Design the clockwise propeller, seen from above, for a palm-sized indoor quadcopter: it must lift 15 g at 39,000 rpm for no more than 0.9 mN·m of torque, and 9 g in hover. It goes by hand onto a plain 0.8 mm motor shaft whose tip stands 5 mm above the motor's face, and must not touch that face. Measured up from the same face, a guard rim of 19.05 mm inner radius surrounds the blades from 2.1 to 3.6 mm, guard bars arch overhead, from about 5 mm up at 18 mm radius to 7 mm or more further in, and a support rib near the rim comes up to 1.3 mm. It will hit furniture now and then; 400,000 are needed a year.

Two blades of 18.25 mm radius leave 0.8 mm to the guard's rim. They twist from 28 degrees at the root to 12 at the tip, and are widest, 7.5 mm, at 13 mm radius. The section is an aerofoil, nearly flat below.

The material is injection-moulded PA6, which fills thin blades well. Most of the blade is 0.7 mm thick, with a 0.25 mm land on the trailing edge so that the melt reaches it. At full speed a blade of about 0.067 g pulls with some 11.5 N; over roughly 2 mm² at the root that is under 6 MPa.

A 3.2 mm hub has a 0.75 mm bore that grips the shaft over 4 mm and starts with a short lead-in. The bore's closed end limits how far the hub can be pushed, which keeps it at least 0.5 mm off the motor. A dimple on top sinks the gate's scar. Thrust and torque remain to be tested.

CAD program (CadQuery, mm):

```python
"""Propeller CW. Z points up, and the motor's face lies at z = 3.4."""

import math
import cadquery as cq

PROP_R, BLADE_Z = 18.25, 6.6
HUB_D, HUB_Z0, HUB_Z1 = 3.2, 4, 9.6
HUB_BORE, HUB_BORE_Z = 0.75, 8.5  # the trade's bore for a 0.8 shaft, which stretches the hub for good; its floor sets the height
DIMPLE_D, DIMPLE_H = 1.2, 0.12  # sinks the scar of the pin gate on top of the hub
BLADE = [(0.9, 2, 28, 1.1), (3, 3.1, 28, 0.9), (5.5, 5.1, 27, 0.7), (8, 6.6, 24, 0.7), (10.5, 7.4, 20, 0.7), (13, 7.5, 17, 0.7),
         (15.2, 6.8, 15, 0.7), (16.8, 5.3, 13, 0.7), (17.8, 3.4, 12, 0.65), (PROP_R, 1.4, 12, 0.5)]  # as thin as the melt fills
BLADE_EDGE = 0.25  # a land on the trailing edge, so that it fills
AEROFOIL = [(0.03, 0.37, -0.17), (0.12, 0.7, -0.15), (0.33, 0.92, -0.08), (0.6, 0.9, -0.08), (0.85, 0.7, -0.14)]


def lean(height, angle):
    return height * math.tan(math.radians(angle))


def turned(points):
    """A closed outline of radius and height, revolved about Z."""
    return cq.Workplane("XZ").polyline(points).close().revolve(360, (0, 0, 0), (0, 1, 0))


def dimple():
    return turned([(0, -DIMPLE_H), (DIMPLE_D / 2 - DIMPLE_H, -DIMPLE_H), (DIMPLE_D / 2, 0), (0, 0)])


def blade_section(hand, radius, width, angle, thickness):
    def point(share, height):
        ahead = (0.5 - share) * width
        return (hand * ahead, BLADE_Z + lean(ahead, angle) + height * thickness)

    land = BLADE_EDGE / thickness / 2
    rows = [*AEROFOIL, (1, land, -land)]
    outline = [*[point(share, back) for share, back, _ in rows[::-1]], point(0, 0), *[point(share, face) for share, _, face in rows]]
    steps = [*[-share**0.5 for share, *_ in rows[::-1]], 0, *[share**0.5 for share, *_ in rows]]
    return cq.Workplane("YZ", origin=(radius, 0, 0)).spline(outline, parameters=steps).close().val()


hand = -1

blade = cq.Workplane(obj=cq.Solid.makeLoft([blade_section(hand, *row) for row in BLADE]))

waist = HUB_D / 2
hub = (
    cq.Sketch()
    .polygon([
        (0, HUB_Z0),
        (waist - lean(BLADE_Z - HUB_Z0, 2), HUB_Z0),
        (waist, BLADE_Z),
        (waist - lean(HUB_Z1 - BLADE_Z, 2), HUB_Z1),
        (0, HUB_Z1),
        (0, HUB_Z0),
    ])
    .vertices(">(1,1,0)")
    .fillet(0.9)
)
bore = HUB_BORE / 2

result = (
    cq.Workplane("XZ")
    .placeSketch(hub)
    .revolve(360, (0, 0, 0), (0, 1, 0))
    .cut(dimple().translate((0, 0, HUB_Z1)))
    .union(blade)
    .union(blade.rotate((0, 0, 0), (0, 0, 1), 180))
    .cut(turned([(0, HUB_Z0), (bore + 0.3, HUB_Z0), (bore, HUB_Z0 + 0.4), (bore, HUB_BORE_Z), (0, HUB_BORE_Z)]))
)
```
